A cup closes the outlet end of a large dispensing valve's pump and holds the needle's adapter. Users take it off to change the stator. Heights count down from the barrel's end face.
- Barrel: 31.5 mm across at its end; the cup's rim is clamped against it.
- Stator: a steel sleeve 22.96 across, which stands 37 out of the barrel and carries an O-ring (20.5 x 1.5) at 33. It holds a rubber lining 15 across. The cup must support the sleeve from below.
- Clamp nut: slid on from the needle's end, with a 26.7 hole, and a 32.5 bore above its lip. The lip's upper face sits 4 down.
- Needle adapter: an M8 x 1 stud 6.5 long, with a 1.5 neck carrying an O-ring (6.5 x 1), under a hexagon of 11.
- 20 bar when the needle clogs: 831 N on the 23 mm bore.
- Resin inside; cleaned with solvent. 400 a year.

Pressure, resin and frequent handling point to stainless 316. Every surface is round, so the piece is turned complete, without milling.

The bore is 23 and 37 deep, and its floor carries the sleeve. The floor's opening is 14, so it also catches the rim of the 15 mm lining. Below it a shallow 1.5 mm space leads into the 7 mm core of the adapter's thread.

Outside it is 26.5, which lets the nut's 26.7 hole pass. The 1.75 wall carries 20 bar at 2 x 11.5 / 1.75 = 13 MPa. The rim is a flange 31.5 across and 4 thick, matched to the barrel. With its edge broken by 0.2, the nut bears on a ring of 200 mm², so 831 N gives 4.2 MPa.

At the lower end an 8.1 recess, 1.5 deep, squeezes the adapter's 1 mm O-ring by a fifth. The M8 x 1 thread runs on to 7.2, beyond the 6.5 stud, so the hexagon seats on the face. That face is stepped down to 16 across. The whole piece is 48 long.

CAD program (CadQuery, mm):

```python
"""End piece. z = 0 is its lower face, where the adapter's hexagon seats, and z runs up; the barrel's end face is at z = 48."""

import cadquery as cq


class Thread:
    """A thread about z, from its free end or mouth to where it stops."""

    def __init__(self, d, pitch, start=0, end=0):
        self.d = d
        self.pitch = pitch
        self.start = start
        self.end = end

    @property
    def core(self):
        return round((self.d - self.pitch) * 20) / 20

    def inside(self, start, end):
        return Thread(self.d, self.pitch, start, end)


M8_FINE = Thread(8, 1)
LEAD_IN, EDGE = 0.4, 0.2
STEM_RING = (6.5, 1)
GLAND_DEPTH = 0.8
PORT_NECK = 1.5
PORT_TAPPED = 7.2
LARGE_LINING_D = 15
END_D = 26.5
END_STEP = (16, 3)
END_FLANGE_D = 31.5
END_FLANGE_Z = 44
END_L = 48
LARGE_STATOR_Z = 11
LARGE_SLEEVE_D = 23


def gland_bore(ring):
    return round(ring[0] + 2 * GLAND_DEPTH * ring[1], 2)


END_THREAD = M8_FINE.inside(PORT_NECK, PORT_TAPPED)
END_FLOOR = LARGE_STATOR_Z - 1.5

step = cq.Workplane("XY").circle(END_STEP[0] / 2).extrude(END_STEP[1]).faces("<Z").edges().chamfer(0.8)
barrel = (
    cq.Workplane("XY", origin=(0, 0, END_STEP[1]))
    .circle(END_D / 2)
    .extrude(END_FLANGE_Z - END_STEP[1])
    .faces("<Z").edges().chamfer(1.2)
)
flange = (
    cq.Workplane("XY", origin=(0, 0, END_FLANGE_Z))
    .circle(END_FLANGE_D / 2)
    .extrude(END_L - END_FLANGE_Z)
    .edges("%CIRCLE").chamfer(EDGE)
)

piece = (
    step.union(barrel).union(flange)
    .faces(">Z").workplane().hole(LARGE_SLEEVE_D, END_L - LARGE_STATOR_Z)
    .faces(">Z").workplane().hole(LARGE_LINING_D - 1, END_L - END_FLOOR)
    .faces(">Z").workplane().hole(END_THREAD.core)
    .faces("<Z").workplane().hole(END_THREAD.d, END_THREAD.end)
    .faces("<Z").workplane().hole(gland_bore(STEM_RING), END_THREAD.start)
)
piece = piece.faces(">Z").edges(cq.selectors.RadiusNthSelector(0)).chamfer(LEAD_IN)
piece = piece.faces("<Z").edges(cq.selectors.RadiusNthSelector(0)).chamfer(0.3)

result = piece
```
